Background: on a palletizing robot's lifting pocket, a steel tube for the fork tine overhangs the foot plate that bolts it down. A pair of these parts stiffens that corner.

Requirements, with the corner between foot top and tube side as datum:
- The tube's side rises from the foot. Its lower corner is rounded to 20 mm and is welded to the foot all along.
- The foot is 25 mm thick and reaches 129 mm back from the tube. Its M16 screws stand 65 and 113 mm back, ±18 mm from the middle, with heads 24 mm across.
- The pair stands upright, centred ±42 mm from the middle, and a hex key must still reach the screws.
- The truck lifts with up to 6.5 kN, 100 mm beyond the tube's side.
- Yearly need: 480.

Bending is greatest at the outer screws, 65 mm back from the tube, where 6.5 kN × 165 mm gives 1,070 N m. The gusset must therefore carry on past the screws, not stop at them. I make it 122 mm long, which takes it 9 mm beyond the inner row.

It is laser-cut from 12 mm S235, which welds well. Its height falls from 72 mm at the tube to 22 mm at the free end. The moment first rises, from 650 N m at the tube's side to 1,070 N m at the outer screws, and falls only beyond them, so the section at those screws decides. There the gusset is still 44 mm high; two such plates alone have 2 × 12 × 44² / 6 = 7,700 mm³, so they would see 139 MPa without the foot's help.

The inner corner is cut off by 22 mm each way. That clears the tube's rounded corner and lets its weld run through. Between gusset and screw heads 6 mm remain.

CAD program (build123d, mm):

```python
"""Fork gusset, lying flat: x = 0 is the tube's side, y = 0 the foot's top, and y points up once it is fitted."""

import math
from build123d import *

LEAD_IN = 1
EDGE_BREAK = 0.4
GUSSET_T = 12
UP = (0, 0, 1)


def rounded(corners):
    """A face through corners (u, v, radius)."""
    if sum(a[0] * b[1] - a[1] * b[0] for a, b in zip(corners, [*corners[1:], corners[0]])) < 0:
        corners = corners[::-1]
    points, edges, arcs = [Vector(u, v) for u, v, _ in corners], [], []
    for k, (_, _, r) in enumerate(corners):
        here = points[k]
        back, on = (points[k - 1] - here).normalized(), (points[(k + 1) % len(points)] - here).normalized()
        half = math.radians(back.get_angle(on)) / 2
        arcs.append((here + back * (r / math.tan(half)), here + (back + on).normalized() * (r / math.sin(half) - r), here + on * (r / math.tan(half))))
    for k, arc in enumerate(arcs):
        edges.append(Edge.make_line(arcs[k - 1][2], arc[0]))
        if corners[k][2]:
            edges.append(Edge.make_three_point_arc(*arc))
    face = Face(Wire(edges))
    return face if face.normal_at().Z > 0 else -face


def chamfered(points):
    """A half section (r, z) or (r, z, chamfer) as plain points."""
    out = []
    for k, p in enumerate(points):
        for other in (points[k - 1], points[(k + 1) % len(points)]) if len(p) > 2 else ():
            share = p[2] / math.dist(p[:2], other[:2])
            out.append((p[0] + (other[0] - p[0]) * share, p[1] + (other[1] - p[1]) * share))
        out += [p] * (len(p) == 2)
    return out


def turned(points, at=Location()):
    """A half section revolved about z."""
    with BuildPart() as body:
        revolve(Face(Wire.make_polygon([(r, 0, z) for r, z in chamfered(points)])), Axis.Z)
    return body.solid().moved(at)


def ring(bore, d, z0, z1, at=Location()):
    return turned([(bore / 2, z0), (d / 2, z0), (d / 2, z1), (bore / 2, z1)], at)


def cutter(cut):
    r, depth = cut.d / 2, cut.depth
    if cut.kind in ("face", "spigot"):
        return ring(cut.inner, cut.d, 0, depth)
    if cut.kind in ("bore", "ground bore"):
        return turned([(0, 0), (r + LEAD_IN, 0), (r, -LEAD_IN), (r, -depth), (0, -depth)])
    if cut.kind == "edge":
        return Solid.revolve(Face(Wire.make_polygon([(r - 2 * depth, 0, depth), (r + depth, 0, -2 * depth), (r + depth, 0, depth)])), cut.arc, Axis.Z)
    if cut.kind == "duct":
        return turned([(0, 0), (r, 0), (r, -depth), (0, -depth - point_of(cut.d))])
    if cut.kind in ("tap", "ream"):
        core, bottom = pilot_hole(cut)
        mouth = [(r + EDGE_BREAK, 0), (r, -EDGE_BREAK)] if cut.kind == "ream" else [(r, 0)]
        return turned([(0, 0), *mouth, (r, -depth), (core / 2, -depth), (core / 2, -bottom), (0, -bottom - point_of(core))])
    return ring(0, cut.d, -depth, 0)


def pilot_hole(cut):
    """Drill and full-diameter depth under a thread or a reamed hole."""
    if cut.kind == "ream":
        return cut.d - 0.2, cut.depth + 0.5
    return round(cut.d - cut.pitch + 0.01, 1), cut.depth + 3 * cut.pitch


def point_of(drill):
    return drill / 2 / math.tan(math.radians(59))


def machine(cuts):
    add([tool.moved(at) for cut in cuts for tool in [cutter(cut)] for at in cut.spots], mode=Mode.SUBTRACT)


def gusset_face():
    """It reaches past the foot's screws."""
    return rounded([(0, 22, 0), (-22, 0, 0), (-122, 0, 0), (-122, 22, 8), (-72, 42, 14), (-20, 56, 30), (0, 72, 0)])


face = gusset_face()
t = GUSSET_T
cuts = ()
edge = 0

with BuildPart() as part:
    extrude(face, t, dir=UP)
    if edge:
        chamfer([e for flat in part.faces().filter_by(Plane.XY) for e in flat.outer_wire().edges()], edge)
    if cuts:
        machine(cuts)

result = part.part
```
